- Job: stands outside a robot's drive wheel and carries one leg of the tray frame over it.
- Datum: top of the lower chassis plate, beside the axle, in the foot's middle plane; x outward, y to the rear, z up.
- Lower plate, 4.76 thick: M6 x 12 screws from below at x ±9.5, y ±96.
- Upper plate, 2.28 thick, underside at z 115: M6 x 12 screws from above, same pattern. Between y -84 and 84 it is open out to its edge.
- Leg: 34 x 100 mm, end face centred at y 4, z 170, leaning 5.5 degrees to the rear. Four M5 screws enter it from below, 14 mm apart in x and 46 along y.
- Tyre: radius 82.5, axle at z 47.7, outer face at x -12.5. It moves 7.8 mm up and down from there. A cover stands 17 mm outward.
- Load: 250 N down, and 65 N m fore and aft at the leg.
- 6,000 a year.

Only 12.5 mm lie between the middle plane and the tyre, yet the leg's moment must pass the wheel. A flat web with ribs uses that space best. Web and ribs are 4 mm thick in the middle plane, and the ribs stand 9 mm to each side, where draft has thinned them to 3.1 mm, leaving 3.5 mm to the tyre.

At 6,000 a year it is die-cast in A380. The die parts in the middle of the web, so both faces draw freely, and two slides form the flat faces of the flanges.

The flanges are 32 mm wide. That is wider than the tyre's gap allows, so they stand only where the wheel's circle has curved away: at y ±96 on both plates, and above the wheel. With the wheel at its lowest, the lower ones still clear the tyre by 7.6 mm. Those on the plates are 9 mm thick and tapped M6; the lower screws engage 7.2 mm. Their rows are 192 mm apart, so the leg's 65 N m asks about 340 N of a pair. The flange under the leg is 7 mm thick with clearance holes, and carries the lean, so the leg is sawn square.

CAD program (CadQuery, mm):

```python
"""Arch foot. Here z counts from the ground: the datum, the top of the lower plate, lies at z = 34.76."""

from math import hypot, radians, tan
import cadquery as cq

LEAST_DRAFT = 0.6
SIDES = (1, -1)  # the plus side of an axis, then its minus side
CLEAR = {3: 3.4, 4: 4.5, 5: 5.5, 6: 6.6}  # ISO 273, medium
BAND_FLOOR = 30
LEDGE_Z = 152
LEAN = 5.5
LEG_Y = 4
LEG_Z = 205
LEG_T = 34
ARCH = cq.Location((0, LEG_Y, LEG_Z), (1, 0, 0), -LEAN)
PORTS = [(a * 7, b * 23) for a in SIDES for b in SIDES]
CORE_FLANGE = 7
PLATE_T = 4.76
SUPPORT_T = 2.28
FLOOR_Z, SUPPORT_Z = BAND_FLOOR + PLATE_T, LEDGE_Z - SUPPORT_T
FOOT_HALF, FOOT_WEB, FOOT_RIB, FOOT_PAD, FOOT_PAD_Y, FOOT_PAD_L, FOOT_SCREW_X = 9, 4, 4, 9, 96, 24, 9.5
LEG_PAD_L = 62


def bolt_pad(width, length, thickness):
    """A flange under z = 0, parted at x = 0 and drafted at its ends and its back. It has its thickness where the screw heads bear."""
    root, tip = (thickness + (run - 12) * tan(radians(LEAST_DRAFT)) for run in (width / 2, 0))
    side = [(width / 2, 0.8 - length / 2), (width / 2, length / 2 - 0.8), (0, length / 2)]
    back = (
        cq.Workplane("XZ", origin=(0, length, 0))
        .polyline([(-width / 2, 0), (width / 2, 0), (width / 2, -tip), (0, -root), (-width / 2, -tip)])
        .close()
        .extrude(2 * length)
    )
    return (
        cq.Workplane("XY")
        .polyline(side + [(-x, -y) for x, y in side])
        .close()
        .extrude(-root)
        .edges("|Z and (>X or <X)")
        .fillet(2)
        .intersect(back)
    )


def foot_pads():
    """Place, length and thickness of an arch foot's flanges: on the bottom plate, under the support plate, under the leg."""
    return ([(cq.Location((0, s * FOOT_PAD_Y, FLOOR_Z), (1, 0, 0), 180), FOOT_PAD_L, FOOT_PAD) for s in SIDES]
            + [(cq.Location((0, s * FOOT_PAD_Y, SUPPORT_Z)), FOOT_PAD_L, FOOT_PAD) for s in SIDES] + [(ARCH, LEG_PAD_L, CORE_FLANGE)])


def arch_foot_casting():
    """A ribbed web that stands outside the wheel and carries the leg over it."""
    edge, inner, low, high = FOOT_PAD_Y + FOOT_PAD_L / 2 + 1, FOOT_PAD_Y - FOOT_PAD_L / 2 + 1, FLOOR_Z + 2, SUPPORT_Z - 2
    crown = [behind(ARCH, s * (LEG_PAD_L / 2 - 1), 2) for s in SIDES]
    side = [[(s * 50, 96), (s * inner, low + 8), (s * inner, low), (s * edge, low), (s * edge, high), (s * 76, high), (y + s * 6, z - 14), (y, z)] for s, (y, z) in zip(SIDES, crown)]
    ribs = [((s * (edge - 4), low), (s * (edge - 4), high)) for s in SIDES] + [((s * (inner + 1), low + 3), (y + s * 0.5, z)) for s, (y, z) in zip(SIDES, crown)]
    ribs.append((behind(ARCH, 0, 106), behind(ARCH, 0, 2)))
    foot = (
        cq.Workplane("YZ", origin=(-FOOT_WEB / 2, 0, 0))
        .polyline(side[0] + side[1][::-1])
        .close()
        .extrude(FOOT_WEB)
        .edges(cq.selectors.BoxSelector((-1, -51, 95), (1, 51, 97)))
        .fillet(25)
    )
    for s in SIDES:
        for (y0, z0), (y1, z1) in ribs:
            at = cq.Plane((0, (y0 + y1) / 2, (z0 + z1) / 2), (0, y1 - y0, z1 - z0), (s, 0, 0))
            foot = foot.union(cq.Workplane(at).rect(hypot(y1 - y0, z1 - z0), FOOT_RIB).extrude(FOOT_HALF, taper=3))
    for at, length, thickness in foot_pads():
        foot = foot.union(cq.Workplane(obj=bolt_pad(LEG_T - 2, length, thickness).val().moved(at)))
    return foot


def behind(place, along, depth):
    """(y, z) of a point that lies so far up a slanted place and so deep behind it."""
    point = (place * cq.Location((0, along, -depth))).toTuple()[0]
    return point[1], point[2]


foot = arch_foot_casting()
for at, *_ in foot_pads()[:4]:
    foot = foot.cut(cq.Workplane(cq.Plane(at)).pushPoints([(s * FOOT_SCREW_X, 0) for s in SIDES]).circle(3).extrude(-FOOT_PAD))
foot = foot.cut(cq.Workplane(cq.Plane(ARCH)).pushPoints(PORTS).circle(CLEAR[5] / 2).extrude(-CORE_FLANGE))

result = foot
```
